In a scanner that measures range by the phase of light, no stray light may pass from the outgoing beam into the receiving lens around it. The 2.5 mm beam leaves a fixed laser, 6 mm across, whose front face stands 2.5 mm ahead of the lens, and enters a tube of 5.6 mm outside and 4 mm bore that spins at 3,000 rpm and ends 2 mm before the laser. The tube stands 5.2 mm out of a glass window that spins with it, and its foot on the mirror beyond, 10 mm across, already shades the middle of the lens's 30 mm of useful width. Design the piece that shields this gap, 150 a year; whatever it covers of the lens outside that shadow is lost to the echo.

The gap between a fixed laser and a spinning tube can't be sealed by contact, so I let the tube run inside a hood. It is a small turned sleeve of 6061-T6, 8.5 mm across and 8.3 mm long, painted matt black. The rear bore is plugged for painting: a coat of 0.03 mm would take 0.06 mm of its 0.1 mm of play on the laser, and the glue needs bare metal.

Its rear bore of 6.1 mm slips over the laser's front by 2.3 mm and is bonded there; it ends 0.2 mm before the lens. Then comes an inner rim, 1 mm thick, with a 4 mm opening. It passes the 2.5 mm beam, stops the light round it, and sets the hood's depth on the laser.

The front bore is 6.6 mm. The spinning tube reaches 4 mm into it with 0.5 mm of air all round and 1 mm before the rim. The hood's mouth stays 1.2 mm clear of the spinning window. No light gets out in a straight line: it must strike a black wall of this narrow gap at least once, and most of what scatters there strikes again. A trace can still get out, so the first scanner's receiver is checked as the beam sweeps over a black trap. The mirror keeps turning for this, as the beam is safe for the eye only while it scans.

The outside stays at 8.5 mm, within the 10 mm shadow of the tube's foot, so the hood takes no echo of its own. That round shadow alone costs (10 / 30)² or 11% of the echo, with the hood or without it; the tube, which also crosses the echo's way to the mirror, costs some more. The thinnest wall is 0.95 mm, enough for a part that carries no load.

The model, in FreeCAD:

```python
"""Laser hood. z runs along its axis toward the lens, against the beam: the hood's mouth is at z = 25, the laser's front face at 31 and the lens at 33.5."""

import FreeCAD as App
import Part
from FreeCAD import Vector

BEAM_BORE, BEAM_TUBE, TUBE_PLAY = 4, 5.6, 0.1
LASER_D = 6
LASER_Z = 31
HOOD_Z, HOOD_IRIS_Z, HOOD_END, HOOD_D, HOOD_GAP = 25, 30, 33.3, 8.5, 0.5  # the spinning tube turns in the hood's mouth


def cylinder(d, z0, z1):
    return Part.makeCylinder(d / 2, z1 - z0, Vector(0, 0, z0))


hood = cylinder(HOOD_D, HOOD_Z, HOOD_END)
hood = hood.cut(cylinder(BEAM_BORE, HOOD_Z, HOOD_END))
hood = hood.cut(cylinder(BEAM_TUBE + 2 * HOOD_GAP, HOOD_Z, HOOD_IRIS_Z))
hood = hood.cut(cylinder(LASER_D + TUBE_PLAY, LASER_Z, HOOD_END))

result = hood
Part.show(result)
```
